A lever on the hinged cover works our three-pole switch. This part carries its motion across the poles to a drive arm, and locks the cover unless the switch is OFF. 500 a year.

Datum: the switch shaft, y from the centreline. The part swings 35° each side of upright.

- Drive arm: 5 mm thick, inner face at y = -231.7. Its slot, 14.3 x 5.3 mm, is 103 mm up and 14 mm toward OFF.
- Cover catch: y = -249 to -251; something must stand in it.
- Far end: an 11.7 mm journal, y = 225.9 to 231.1.
- Lever pin: 12 mm, vertical, lowered in as the cover shuts. It circles a vertical axis at y = 22, at 103 mm radius, on the drive arm's side.
- A 25 mm square crossbar passes the far end, 64 mm from the shaft, 28° to 62° above horizontal on the ON side, at any position of this part.
- Room: 115 mm above the shaft.

Load at mid swing: 300 N x 169 / 103 = 490 N at the pin.

The pin must part from this piece whenever the cover opens, so it drops into an open window and nothing is fastened there.

A web 42 mm wide crosses the poles at 103 mm radius, matching the pin's circle. One bend turns it down into the far arm, which has a 12 mm hole for the journal. It is laser cut from 5 mm S355, bent, welded to the drive arm and zinc plated.

The window is 20 x 44 mm. At 35° of tilt a vertical 12 mm pin needs 12 / cos 35° + 5 x tan 35° = 18.2 mm across. Along the web it wanders 103 x (1 - cos 35°) = 19 mm, so it takes up 31 mm. Beside the window 11 mm of steel remains.

At the drive arm the web narrows to a 14 mm tongue. This passes through the arm's slot, which places the web for welding, and ends 2.5 mm beyond the catch.

The far arm is cut away around the crossbar's path, with 2° to spare at ON, so the two move independently.

The part in build123d (millimetres):

```python
"""Bail. Crosses the poles, and takes the cover lever's crank pin in a window. Its tongue passes through the drive arm into the cover's catch.
Drawn upright, from the shaft's axis at the far arm's outer face (y = 231 in the brief): here x points toward ON, y up, and z toward the drive arm."""

from math import asin, cos, degrees, hypot, radians, sin
from build123d import *

SWING = 70
PLAY = 0.3
LEVER_Y = 22
BLADE_SWING = 34
STUCK = 6
CAM_T = 5
PIN = 12
CAM_Y = -242
FAR_ARM_Y = 231
ARM_Y = CAM_Y + 2 * CAM_T + PLAY  # inner face of the drive arm
BAIL_R, BAIL_W, BAIL_BEND, TONGUE_W, TONGUE_Y = 103, 42, 7.5, 14, -253.5
BAR = 25
BAR_CORNER = 1.5
BAR_R = 64
BAR_ANGLE = 28
BAR_SLACK = 1.5
UPRIGHT = Rot(90, 0, 0)
FROM_EDGE = (Align.CENTER, Align.MIN)
CUT = Mode.SUBTRACT


def polar(r, angle):
    return r * cos(radians(angle)), r * sin(radians(angle))


BAR_IN_ARM = (BAR_ANGLE - SWING / 2 + STUCK, BAR_ANGLE + BLADE_SWING + SWING / 2 + 2)


def outline(*corners, mode=Mode.ADD):
    """A closed outline; a third number rounds that corner."""
    with BuildSketch() as shape:
        Polygon(*[corner[:2] for corner in corners], align=None)
        for x, y, *radius in corners:
            if radius:
                fillet(shape.vertices().sort_by_distance((x, y, 0))[0], radius[0])
    add(shape.sketch, mode=mode)


def holes(d, points):
    with Locations(*points):
        Circle(d / 2, mode=CUT)


def bar_slot(start, end, spare):
    """A curved slot with flat ends, in which the crossbar swings clear."""
    inner, outer = BAR_R - BAR / 2 - BAR_SLACK, hypot(BAR_R + BAR / 2, BAR / 2) + BAR_SLACK
    with BuildSketch() as shape:
        with BuildLine():
            arcs = []
            for r in (inner, outer):
                beyond = degrees(asin((BAR / 2 + spare) / r))
                arcs.append(ThreePointArc(polar(r, start - beyond), polar(r, (start + end) / 2), polar(r, end + beyond)))
            for at in (0, 1):
                Line(arcs[0] @ at, arcs[1] @ at)
        make_face()
        fillet(shape.vertices(), BAR_CORNER)
    add(shape.sketch, mode=CUT)


def edge(x, y, heading):
    """A place on the edge of a flat sheet; its y points off the sheet."""
    return Location((x, y, 0), heading - 90)


def fold(place, width, t, r, angle=90):
    """Bends the sheet at an edge, and gives the place where the leg begins."""
    centre = t + r if angle > 0 else -r
    with BuildSketch(place * Pos(0, 0, t / 2) * UPRIGHT) as section:
        Rectangle(width, t)
    revolve(section.sketch, Axis((0, 0, centre), (angle, 0, 0)).located(place), abs(angle))
    return place * Pos(0, 0, centre) * Rot(angle, 0, 0) * Pos(0, 0, -centre)


def leg(place, width, length, t, corner=0, hole=0):
    """A flat leg beyond a bend, with round corners and an eye if asked; gives the place of its far edge."""
    with BuildSketch(place) as face:
        Rectangle(width, length, align=FROM_EDGE)
        if corner:
            fillet(face.vertices().group_by(Axis.Y)[-1], corner)
        if hole:
            holes(hole, [(0, length - width / 2)])
    extrude(face.sketch, t)
    return place * Pos(0, length, 0)


root, begin = BAIL_R - CAM_T / 2 - BAIL_BEND, FAR_ARM_Y - CAM_T - BAIL_BEND
with BuildPart() as bail:
    with BuildSketch():
        Circle(18)
        outline((0, 0), (0, 70), (BAIL_W / 2, 80), (BAIL_W / 2, root), (-BAIL_W / 2, root), (-56, 66, 20), (-16, -6))
        bar_slot(*BAR_IN_ARM, 0)
        holes(PIN, [(0, 0)])
    extrude(amount=CAM_T)
    web = fold(edge(0, root, 90), BAIL_W, CAM_T, BAIL_BEND)
    end = leg(web, BAIL_W, begin - ARM_Y, CAM_T)
    leg(end * Pos((TONGUE_W - BAIL_W) / 2, 0), TONGUE_W, ARM_Y - TONGUE_Y, CAM_T, corner=1)
    with BuildSketch(web):
        with Locations((0, begin - LEVER_Y + BAIL_R - 9)):
            RectangleRounded(20, 44, 3)
    extrude(amount=CAM_T, mode=CUT)

result = bail.part
```
